Where the 6 mm encoder cable leaves a servo motor's plastic cover, a soft piece must seal to IP55 and grip the cable. From the outside the cable passes a trough about 8.5 mm long and 9.2 mm wide, with its floor 6.3 mm below the cable's axis, then a round bore of 8.4 mm, 4.1 mm long, into the motor. A screwed cap closes the trough 4.2 mm above the axis and keeps the piece in lengthwise with a lip, which leaves it 7.2 mm of the trough; until then the cable must still slide through it. Expect oil, a warm housing and 50,000 pieces a year.

One piece does both jobs, with a nose for the seal and a block for the grip. I mould it in nitrile rubber, which stands oil, and part the mould at the shoulder between the two.

The nose is 9 mm across and 4.1 mm long. In the 8.4 mm bore its 1.5 mm wall is squeezed by 0.3 mm, or 20 %, against the cable. A 0.6 mm chamfer starts it into the bore.

The block fills the trough's width of 9.2 mm and the 7.2 mm of its length that the cap's lip leaves, but is 11.2 mm high where the closed trough has 10.5 mm. The cap therefore presses it down by 0.7 mm, and the rubber, held by the trough's floor and sides, closes on the cable.

The hole is 6 mm, just the cable's size, so the cable slides as long as the nose is outside its bore. Once pushed in, the squeezed nose already drags on the cable. The piece must therefore wait on the cable outside until the cover is screwed on and the cable's length is set; only then is it pushed home, and the cap screwed down to hold the cable firmly.

CAD program (CadQuery, mm):

```python
"""Grommet. z runs out along the cable. The nose seals, squeezed by 20 %; the block grips the cable under the cap."""

import cadquery as cq

ROOT_R = 0.5  # the block's edges along the cable, rounded like the trough's corners
CABLE_D = 6
GLAND = (16, 8.4, 1.5)  # the grommet's bore through the cover's wall: inner end, diameter, wall
GROMMET = (20.1, 27.3, 9.2)  # its block: from, to, width
GROMMET_ROOM = (6.3, 4.2)  # below and above the cable's axis
GROMMET_OVER = (0.3, 0.7)  # its nose is so much over the bore all round, and its block over its room

(start, end, width), (below, above) = GROMMET, GROMMET_ROOM
block = (
    cq.Workplane("XY", origin=(0, -below, 0))
    .box(width, below + above + GROMMET_OVER[1], end - start, centered=(True, False, False))
    .edges("|Z")
    .fillet(ROOT_R)
)
grommet = (
    cq.Workplane("XY")
    .circle(GLAND[1] / 2 + GROMMET_OVER[0])
    .extrude(-(start - GLAND[0]))
    .faces("<Z")
    .edges()
    .chamfer(0.6)
    .union(block)
    .faces(">Z")
    .workplane(origin=(0, 0, 0))
    .hole(CABLE_D)
)

result = grommet
```
